At the back of a robot joint, a 15 mm tube with a 12 mm bore turns with the output and brings the wires out. Its last 5 mm have a flat 0.3 mm deep. Design the holder for the encoder ring, 30 mm outside, 16 bore, 1.2 thick, whose back belongs 5 mm from the tube's end, facing a circuit board further in. Tolerances in the joint add up to 0.8 mm either way, yet the air gap must be right within 0.05 mm. A soft wire guard with a 22.6 mm bore and 4.2 mm skirt is stretched over the holder's outer end. Nothing drives through it, and it must be removable to free the board. 6,000 a year.

The ring must run true with the tube, so this is a turned piece, in non-magnetic 6061-T6. Its 15 mm bore slides on the tube and ends at a 0.7 mm lip with a 12.4 mm hole, which leaves the wires' way clear.

The lip sits 6 mm from the ring's back and the tube ends at 5, so a shim of 1 mm fits between them in the middle case. Thinner or thicker shims take up the 0.8 mm either way.

One M2 set screw on the tube's flat is enough, since the hub drives nothing, and it lets the hub off again. The ring is bonded into a pocket with a 0.8 mm rim that centres it. The 23 mm boss is 0.4 mm larger than the guard's bore, which gives the guard its grip.

CAD program (CadQuery, mm):

```python
"""Output encoder hub."""

import cadquery as cq

FIT = 0.02
LEAD = 0.4
TUBE_R = 7.5
TUBE_BORE_R = 6
ENCODER_R = 15
ENCODER_RIM = 0.8
SLOW_BOSS_R = 11.5
SLOW_SEAT = 5
HUB_DISC = 1.2
HUB_LIP = 0.7
SET_SCREW = (2, 4)
SLOW_SCREW_Z = 3
SLOW_SHIM = (12.4, 14.8, 1)
SLOW_STOP = SLOW_SEAT + SLOW_SHIM[2]


def ring_pocket(boss_r):
    """The corners of an encoder hub round its ring, whose seat is z = 0."""
    r, outside = ENCODER_R + FIT, ENCODER_R + FIT + ENCODER_RIM
    return [
        (boss_r, HUB_DISC),
        (outside - 0.3, HUB_DISC),
        (outside, HUB_DISC - 0.3),
        (outside, -ENCODER_RIM),
        (r + 0.2, -ENCODER_RIM),
        (r, -ENCODER_RIM + 0.2),
        (r, 0),
    ]


def slow_hub_profile():
    top = SLOW_STOP + HUB_LIP
    return [
        (TUBE_BORE_R + 0.2, top),
        (SLOW_BOSS_R - LEAD, top),
        (SLOW_BOSS_R, top - LEAD),
        *ring_pocket(SLOW_BOSS_R),
        (TUBE_R + 0.3, 0),
        (TUBE_R, 0.3),
        (TUBE_R, SLOW_STOP),
        (TUBE_BORE_R + 0.2, SLOW_STOP),
    ]


hub = (
    cq.Workplane("XZ")
    .polyline(slow_hub_profile())
    .close()
    .revolve(360, (0, 0, 0), (0, 1, 0))
)

slow_hub_screw = (
    cq.Workplane("YZ", origin=(SLOW_BOSS_R, 0, SLOW_SCREW_Z))
    .circle(SET_SCREW[0] / 2)
    .extrude(-(SET_SCREW[1] + 1))
)

result = hub.cut(slow_hub_screw)
```
